A gas-loaded cylinder pulls on a robot's arm through an eye with a spherical roller bearing. One side of the eye is open and needs closing. The datum is the middle of the eye's width.
- The eye is 120 mm across, with its open face at 32 mm.
- Its bore is 80 mm. The bearing's outer ring fills it up to 11.5 mm and rests on a shoulder at the far side; it must not creep out.
- Six M8 threads, 16 mm deep, on a 100 mm circle in the face.
- The pin's end plate, 66 mm across, and its screw heads stand up to 25.5 mm and move a little with the pin.
- The 26.5 kN pull is radial and goes through the bearing.
- Dust outside. 40 a year.

This cap has two jobs: to hold the bearing's outer ring and to keep dust out. The 26.5 kN passes it by, so aluminium 6061 is strong enough. It is round throughout and is turned, then drilled for six M8 screws.

A tubular spigot reaches 20.5 mm into the bore and ends at the outer ring. It is 79.96 mm outside, so it centres the cap, and 70 mm inside. That leaves a 5 mm wall that touches only the outer ring, and 2 mm all round the pin's 66 mm end plate.

The closed flange is 8 mm thick and 120 mm across, flush with the eye. Its inner face lies at 32 mm, 6.5 mm clear of the screw heads. Black anodising protects it in the open.

The part in build123d (millimetres):

```python
"""Eye cap."""

from build123d import *

FIT = 0.04
LEAD = 0.8  # lead-in chamfer
BLEND_R = 5
CLEARANCE = {3: 3.4, 4: 4.5, 5: 5.5, 6: 6.6, 8: 9, 10: 11, 12: 13.5, 16: 17.5, 20: 22}  # ISO 273
COUNTERBORE = {4: 8, 5: 10, 6: 11, 8: 15, 10: 18, 12: 20, 16: 26}
EYE_D = 120
EYE_W = 64
EYE_PCD = 100
EYE_CAP_T = 8
EYE_BEARING = (40, 80, 23)
HERE = Location()


def up(z):
    return Pos(0, 0, z)


def turn(angle):
    return Rot(0, 0, angle)


def circle_of(count, pcd, face=HERE, start=0):
    """Places on a bolt circle. Every place has its z out of the face."""
    return [face * turn(start + 360 * k / count) * Pos(pcd / 2, 0) for k in range(count)]


def lifted(places, height):
    return [place * up(height) for place in places]


EYE_HOLES = circle_of(6, EYE_PCD, up(EYE_W / 2))
CUT = Mode.SUBTRACT
ON_FACE = (Align.CENTER, Align.CENTER, Align.MIN)


def rod(d, z0, z1, places=(HERE,), mode=Mode.ADD):
    with Locations(*lifted(places, min(z0, z1))):
        Cylinder(d / 2, abs(z1 - z0), align=ON_FACE, mode=mode)


def turned(profile, places=(HERE,), mode=Mode.ADD, blends=()):
    """Revolves corners (diameter, z) or (diameter, z, chamfer) about the z of each place; blends are the numbers of the rounded corners."""
    corners = [Vector(row[0] / 2, row[1]) for row in profile]
    points = []
    for k, (corner, row) in enumerate(zip(corners, profile)):
        neighbours = corners[k - 1], corners[(k + 1) % len(corners)]
        points += [corner + (n - corner).normalized() * row[2] for n in neighbours] if len(row) > 2 else [corner]
    with BuildSketch(Plane.XZ) as half:
        Polygon(*points, align=None)
        for k in blends:
            fillet(half.vertices().sort_by_distance(corners[k])[0], BLEND_R)
    solid = Solid.revolve(half.sketch.face(), 360, Axis.Z)
    with Locations(*places):
        add(solid, mode=mode)


def cleared(places, d, grip, sunk=0):
    """Screw holes from the joint face up through the grip, and a counterbore above it."""
    rod(CLEARANCE[d], 0, grip, places, CUT)
    if sunk:
        rod(COUNTERBORE[d], grip, grip + sunk, places, CUT)


_, outside, width = EYE_BEARING
face = EYE_W / 2
with BuildPart() as cap:
    turned([(0, face), (outside - 10, face), (outside - 10, width / 2), (outside - FIT, width / 2, LEAD), (outside - FIT, face), (EYE_D, face),
            (EYE_D, face + EYE_CAP_T, 1), (0, face + EYE_CAP_T)])
    cleared(EYE_HOLES, 8, EYE_CAP_T)

result = cap.part
```
